Turning a freeze dryer's handle must turn the latch tongue behind the door, and this shaft joins the two with a torque of up to 5.3 N·m and a backward pull of 170 N, which acts on the tongue 42 mm off the axis. Counting forwards from the tongue's front face, it runs in a 10 mm aluminium bore from 0.8 to 20.3 mm and enters the handle's 10 mm bore, 21 mm deep, at 22.3 mm, where a 4 mm spring pin crosses it at 32.3 mm, parallel to the tongue. The tongue is 6 mm thick, with a hole 10.3 mm across that has two flats 7.3 mm apart along its length, and must come off with hand tools; 150 shafts a year work in a room that is sometimes damp.

The torque leaves through two narrow flats. With play, each bears near its edges, about 6.6 mm apart, so 5,300 / 6.6 = 800 N presses on a thin line. That calls for a hard steel that does not rust: stainless 420, bought quenched and tempered, turned and then milled.

The shaft is 9.94 mm in diameter, 0.06 mm under its bores, so it turns freely without much tilt. It reaches 41.3 mm forward of the tongue, which puts 19 mm inside the handle and leaves 2 mm before the bore's end. A 0.8 mm chamfer leads it in.

The flats are 7 mm apart and 5.7 mm long, 0.3 mm less than the tongue's thickness. A washer and an M4 screw in the end therefore clamp the tongue against the shoulder and not the shaft. The thread is 10.5 mm deep. Taken as a 7 mm round with a 4 mm hole, this end sees about 90 MPa in torsion and 170 × 42 / 30 = 240 MPa in bending, which the tempered steel bears.

The model, in CadQuery:

```python
"""Latch spindle."""

import cadquery as cq

ROSE_H = 8
ROSE_L = 11.5
CROSS_D = 4
CROSS_Z = 10
SPINDLE_D, SPINDLE_PLAY, SPINDLE_IN, FLATS, THRUST_T = 10, 0.06, 19, 7, 2
WAVE_GAP = 0.8
TONGUE_T = 6
TONGUE_DEEP = ROSE_L + WAVE_GAP
SPINDLE_L = TONGUE_DEEP + ROSE_H + THRUST_T + SPINDLE_IN
SPINDLE_SEAT, SPINDLE_TAP = TONGUE_T - 0.3, 10.5

d, seat = SPINDLE_D - SPINDLE_PLAY, SPINDLE_SEAT

flats = (
    cq.Workplane("XY")
    .pushPoints([(0, s * (FLATS + d) / 2) for s in (-1, 1)])
    .rect(d, d)
    .extrude(-seat)
)
cross_hole = (
    cq.Workplane("YZ", origin=(0, 0, SPINDLE_L - SPINDLE_IN + CROSS_Z))
    .circle(CROSS_D / 2)
    .extrude(SPINDLE_D, both=True)
)

result = (
    cq.Workplane("XY", origin=(0, 0, -seat))
    .circle(d / 2)
    .extrude(SPINDLE_L + seat)
    .faces(">Z")
    .chamfer(0.8)
    .cut(flats)
    .faces("<Z")
    .workplane(origin=(0, 0, -seat))
    .cboreHole(2 * 1.65, 2 * 2, SPINDLE_TAP, SPINDLE_TAP + 2.5)
    .cut(cross_hole)
)
```
